A six-axis robot arm stands on this part, which joins its foot to its first, vertical joint and takes in the supply cable. Z is measured up from the foot's underside on the arm's axis; x points forward; mm.

- Foot below: top face at z 8, spigot Ø58 × 2, six M5 screws from below on a Ø73 circle, first at 30°.
- Joint above: its Ø90 flange rests at z 113. Its Ø74 barrel reaches down to z 90.5. Eight M3 screws on a Ø80 circle at 15°, 75°, 105°, 165°, 195°, 255°, 285° and 345°.
- Circuit board Ø52 under the joint, with plugs down to z 61; below it the leads need room for a loop of about Ø60.
- Round cable socket, M16 × 1 thread, flange Ø20, facing backward at z 34 with its seat at x −59.
- Bending moment 80 N m in any direction.

Needed: 100 a year, for indoor use, visible.

The cable inlet makes this more than a tube. A sand casting in A356 gives tube, inlet and hollow in one piece, which suits 100 a year.

The tube is Ø88 outside with a wall of 4.3 mm. At 80 N m it sees 80 000 / 22 600 = 3.5 MPa, so casting sets the wall, not strength.

At each end a ring 14 mm deep stays thick. The lower one holds the Ø58 bore and M5 threads 9 mm deep; the upper one the Ø74 bore and M3 threads 8.5 mm deep. Only these seats and the inlet are machined, and the rest is painted.

The inlet housing is 38 mm wide and tapers by 2° to each side of the parting plane, so the pattern draws. Its back wall is about 6 mm thick. A Ø24 spot face, 1 mm deep, seats the socket's flange and leaves 5 mm for the M16 thread. Between the rings the hollow is open for the loop of leads.

CAD program (CadQuery, mm):

```python
"""Column."""

import math
import cadquery as cq

PITCH = {3: 0.5, 5: 0.8}
LEAD_IN = 0.5
LINK_CIRCLE, BARREL = 80, 74
SOCKET_DEPTH, SOCKET_THREAD = 14, 8.5
WALL = 3.8
FOOT = 8
COLUMN_CIRCLE = 73
COLUMN_D, COLUMN_TOP, COLUMN_BORE = 88, 113, 58
INLET_X, INLET_Z, INLET_WIDTH, INLET_TOP = -60, 34, 38, 74


def polar(radius, angle):
    return radius * math.cos(math.radians(angle)), radius * math.sin(math.radians(angle))


def ring(circle, count, start=0.0):
    """Points evenly spaced on a bolt circle."""
    return [polar(circle / 2, start + 360 * k / count) for k in range(count)]


def disc(d, z0, z1):
    """A cylinder from z0 to z1."""
    return cq.Workplane("XY", origin=(0, 0, z0)).circle(d / 2).extrude(z1 - z0)


def tapped(body, face, thread, depth, points):
    """Blind threads into a face, drilled three pitches deeper."""
    return (
        body.faces(face).workplane(origin=(0, 0, 0))
        .pushPoints(points).hole(thread, depth)
        .faces(face).workplane(origin=(0, 0, 0))
        .pushPoints(points).hole(thread - PITCH[thread], depth + 3 * PITCH[thread])
    )


def link_screws():
    """Eight of the gear's twelve holes take screws into the link."""
    return [p for k, p in enumerate(ring(LINK_CIRCLE, 12, 45)) if k % 3]


def inlet_box(wall):
    """The connector's housing at the back of the column, drafted from the parting."""
    low = FOOT + (SOCKET_DEPTH if wall else 0)
    back = INLET_X + 1.6 * wall
    top = INLET_TOP - wall
    radius = 12 - wall
    return (
        cq.Workplane("XZ")
        .moveTo(-20, low)
        .lineTo(back, low)
        .lineTo(back, top - radius)
        .tangentArcPoint((radius, radius))
        .lineTo(-20, top)
        .close()
        .extrude(INLET_WIDTH / 2 - wall, both=True, taper=2)
    )


column_skin = disc(COLUMN_D, FOOT, COLUMN_TOP).union(inlet_box(0))
column_room = disc(
    COLUMN_D - 2 * WALL - 1, FOOT + SOCKET_DEPTH, COLUMN_TOP - SOCKET_DEPTH
).union(inlet_box(WALL))

socket = (
    cq.Workplane("XZ")
    .polyline([
        (0, COLUMN_TOP + 1),
        (BARREL / 2 + LEAD_IN + 1, COLUMN_TOP + 1),
        (BARREL / 2, COLUMN_TOP - LEAD_IN),
        (BARREL / 2, COLUMN_TOP - SOCKET_DEPTH - 1),
        (0, COLUMN_TOP - SOCKET_DEPTH - 1),
    ])
    .close()
    .revolve(360, (0, 0, 0), (0, 1, 0))
)

column = (
    column_skin
    .cut(column_room)
    .cut(socket)
    .cut(disc(COLUMN_BORE, FOOT, FOOT + SOCKET_DEPTH + 1))
)
column = tapped(column, ">Z", 3, SOCKET_THREAD, link_screws())
column = tapped(column, "<Z", 5, 9, ring(COLUMN_CIRCLE, 6, 30))

inlet = cq.Workplane("YZ", origin=(INLET_X, 0, INLET_Z))
column = (
    column
    .cut(inlet.circle(16 / 2).extrude(-INLET_X - 40))
    .cut(inlet.workplane(offset=-5).circle(24 / 2).extrude(6))
)

result = column
```
